As a door opens, the closer's arm is guided by this wheel, which rolls inside a coated aluminium track.
Heights are from the shoulder that the wheel rests on.
- Pin: 6 mm, with 5.4 between the shoulder, a 10 mm hexagon, and an 11 mm clip above.
- Track walls are 27 mm apart. The slot below, with lips whose top is 2.2 under the shoulder, is 24 wide; the wheel must never drop through. Ribs along both walls, also 24 apart, begin 7.3 above the shoulder.
- It bears on one wall at a time, with up to 105 N.
- It rolls up to 520 mm each way, 500,000 times.
- No grease, no rattle, indoors.
- 50,000 a year.

Running dry on a steel pin and on coated aluminium calls for acetal, which slides well and is quiet. The pressure in the bore is low: 105 / (6 × 5) = 3.5 MPa.

The diameter must lie between the slot's 24 and the walls' 27. At 26.5 the wheel has 0.5 of play, so it touches one wall only, and it laps the lips by at least a millimetre on each side. It is 5 thick, for 0.4 of end play, with a 6.2 bore.

A solid disc would sink as it cools in the mould. I recess both faces to leave hub, web and rim each 2.5 thick, with 0.8 mm rounds at the web. The mould parts at one edge of the tread, which therefore has 0.14 of draft on its diameter. Both edges of the tread are chamfered by 0.5.

The model, in FreeCAD:

```python
"""Roller, centred on the origin: the shoulder that it rests on is at z = -2.5."""

import FreeCAD as App
import Part
from FreeCAD import Vector

ROLLER_D, ROLLER_H, ROLLER_WALL, ROLLER_PLAY = 26.5, 5, 2.5, 0.2  # it runs over 2 clear of lips and ribs, for a door that sags
STUD_PIN = 6


def revolved(profile):
    """A solid of revolution from (diameter, place along the axis) corners."""
    points = [Vector(d / 2, 0, z) for d, z in profile]
    face = Part.Face(Part.makePolygon(points + points[:1]))
    return face.revolve(Vector(0, 0, 0), Vector(0, 0, 1), 360)


bore, rim, edge = STUD_PIN + ROLLER_PLAY, ROLLER_D - 2 * ROLLER_WALL, ROLLER_H / 2
hub, drafted = bore + 2 * ROLLER_WALL, ROLLER_D - 0.14
roller = revolved([(bore, -edge), (drafted - 1, -edge), (drafted, 0.5 - edge), (ROLLER_D, edge - 0.5), (ROLLER_D - 1, edge), (bore, edge)])
for side in (1, -1):
    web, face = side * ROLLER_WALL / 2, side * edge
    roller = roller.cut(revolved([(hub, web), (rim, web), (rim + 0.5, face), (hub - 0.5, face)]))
web_edges = [e for e in roller.Edges if isinstance(e.Curve, Part.Circle) and abs(e.Curve.Center.z) < ROLLER_WALL / 2 + 0.01]
roller = roller.makeFillet(0.8, web_edges)

result = roller
Part.show(result)
```
